A hand lever in a power switch turns on one of these pins and carries a roller on a second. Make one design serve both, 2,400 a year.

Distances are from the lever's middle plane, the same on both sides. The lever's legs lie from 21 to 31.5, with reamed 10 mm bores. Steel frame plates lie outside them, from 32 to 35. At the pivot their holes are 10.1. At the roller they have curved slots 10.25 wide, whose ends stop the pin, and so the lever, at every transfer. The roller runs between the legs on two PTFE-lined bushes of 10 bore, from 6 to 21.

The roller presses with 1.2 kN when the contacts are closed. The knock at the slot's end is not yet measured. The pin must come out in service without damage.

Both places have the same stack, 70 mm over the frame plates, so one headed pin fits both. I turn it to 9.95 diameter, with a 14 mm head and a grip of 70.6. A standard retaining clip in an 8 mm groove holds the far end and pulls off for service. The groove lies outside the plates, where the pin carries no bending.

Each bush passes on 0.6 kN, 12.75 mm inside the middle of its leg. That bends the pin with 7.7 N m, or 79 MPa. Plain steel would carry this, but the pin is also the lever's stop and takes an unknown blow at every transfer. I therefore choose quenched and tempered 42CrMo4, zinc plated, and leave the blow to be measured.

CAD program (OpenSCAD, mm):

```openscad
// Knee pin. Through both frame plates and both legs of a handle: one is its pivot, the other carries its roller.
// z = 0 is the underside of the head, and the shank runs toward -z. With the head against its frame plate, the lever's middle plane lies at z = -35.

$fn = 96;

PIN = 10;
PIN_PLAY = 0.05;
GROOVE = 8;
FRAME_X = 32;
FRAME_T = 3;

CLIP_T = 1;  // DIN 6799 clip for the groove: thickness
KNEE_GRIP = 2 * (FRAME_X + FRAME_T) + 0.6;

width = CLIP_T + 0.05;
length = KNEE_GRIP + width + 2;
pin_r = (PIN - PIN_PLAY) / 2;
head_r = PIN / 2 + 2;
head_h = 2.5;
bevel = 0.5;

rotate_extrude()
    polygon([
        [0, -length],
        [pin_r - bevel, -length],
        [pin_r, -length + bevel],
        // clip groove
        [pin_r, -KNEE_GRIP - width],
        [GROOVE / 2, -KNEE_GRIP - width],
        [GROOVE / 2, -KNEE_GRIP],
        [pin_r, -KNEE_GRIP],
        // head
        [pin_r, 0],
        [head_r, 0],
        [head_r, head_h - bevel],
        [head_r - bevel, head_h],
        [0, head_h]
    ]);
```
